- Drives a toothed belt from a stepper motor; one serves a printer's bed and one its carriage.
- Belt: XL, pitch 5.08 mm, 6.35 wide, teeth 1.27 high and 2.57 wide at the root. Its pitch line lies 8.09 mm from the shaft's axis.
- Shaft: 5 mm, with a flat 2 mm from the axis. Measured along it from the belt's middle, both places offer shaft from −6 to +13 mm.
- Neighbours leave −8 to +16 mm free. One pulley is fitted to its motor first and must then pass a 23 mm hole.
- Torque 0.24 N·m running, 0.36 N·m at most; about 118 rpm.
- 400 a year, indoors, beside a warm motor.

A pitch radius of 8.09 mm at 5.08 mm pitch means ten teeth. The grooves are 3.1 mm wide and 1.5 mm deep, so a belt tooth enters with about 0.5 mm of side room.

The toothed part is 7.4 mm wide for the 6.35 mm belt. A 20 mm hub forms one flange and still passes the 23 mm hole. The other flange is 19 mm across and grows out at 45°, so with the hub printed downwards it needs no support.

A screw thread cut in ABS would strip, so an M3 nut drops into a slot from the hub's end, and its set screw bears on the shaft's flat. That carries the torque by shape, not by friction alone.

The pulley is printed solid in fine layers, and its bore is drilled to 5.1 mm. In all it runs from −6 to +11.7 mm.

The model, in CadQuery:

```python
"""Pulley. Ten teeth for the XL belt; the hub is one flange."""

import math
import cadquery as cq

BEARING_W = 7
NUT_FLATS = {3: 5.5, 4: 7, 8: 13}
NUT_H = {3: 2.4, 4: 3.2, 8: 6.8}
TRAP_PLAY, LEAD_IN = 0.3, 0.5
SHAFT_D = 5
BELT_PITCH = 5.08
BELT_ROOT = 0.25
PULLEY_TEETH, PULLEY_W, PULLEY_HUB_D, PULLEY_HUB_L, PULLEY_FLANGE_D = 10, 7.4, 20, 8, 19
PULLEY_R, FIRST_TOOTH = PULLEY_TEETH * BELT_PITCH / (2 * math.pi), BELT_PITCH / 4
SET_NUT_R = 3.9
GUIDE_H = 2.5
IDLER_STACK = 2 * GUIDE_H + BEARING_W


def set_screw_seat(end_z, screw_z, way):
    """Nut slot from a hub's end face, and the hole for its M3 set screw along x."""
    slot_end = screw_z + way * 3.4
    slot = (
        cq.Workplane("XY")
        .box(NUT_H[3] + TRAP_PLAY, NUT_FLATS[3] + TRAP_PLAY, abs(end_z - slot_end), centered=(False, True, False))
        .translate((SET_NUT_R - TRAP_PLAY, 0, min(end_z, slot_end)))
    )
    screw = cq.Workplane("YZ", origin=(0, 0, screw_z)).circle(3.2 / 2).extrude(PULLEY_HUB_D)
    return slot.union(screw)


outside, top = PULLEY_R - BELT_ROOT, PULLEY_W / 2 + PULLEY_HUB_L
cone = PULLEY_FLANGE_D / 2 - outside

pulley = cq.Workplane("XY").circle(outside).extrude(PULLEY_W / 2, both=True)
groove = (
    cq.Workplane("XY")
    .polyline([(outside - 1.5, -0.8), (outside, -1.55), (outside, 1.55), (outside - 1.5, 0.8)])
    .close()
    .extrude(PULLEY_W / 2, both=True)
)
for i in range(PULLEY_TEETH):
    angle = math.degrees(FIRST_TOOTH / PULLEY_R) + i * 360 / PULLEY_TEETH
    pulley = pulley.cut(groove.rotate((0, 0, 0), (0, 0, 1), angle))

hub = cq.Workplane("XY", origin=(0, 0, PULLEY_W / 2)).circle(PULLEY_HUB_D / 2).extrude(PULLEY_HUB_L)
flange = (
    cq.Workplane("XZ")
    .polyline([
        (0, -PULLEY_W / 2),
        (outside, -PULLEY_W / 2),
        (outside + cone, -PULLEY_W / 2 - cone),
        (outside + cone, -IDLER_STACK / 2),
        (0, -IDLER_STACK / 2),
    ])
    .close()
    .revolve(360, (0, 0, 0), (0, 1, 0))
)

result = (
    pulley.union(hub)
    .union(flange)
    .faces(">Z")
    .workplane(origin=(0, 0, top))
    .cskHole(SHAFT_D + 0.1, SHAFT_D + 0.1 + 2 * LEAD_IN, 90)
    .cut(set_screw_seat(top, top - PULLEY_HUB_L / 2, -1))
)
```
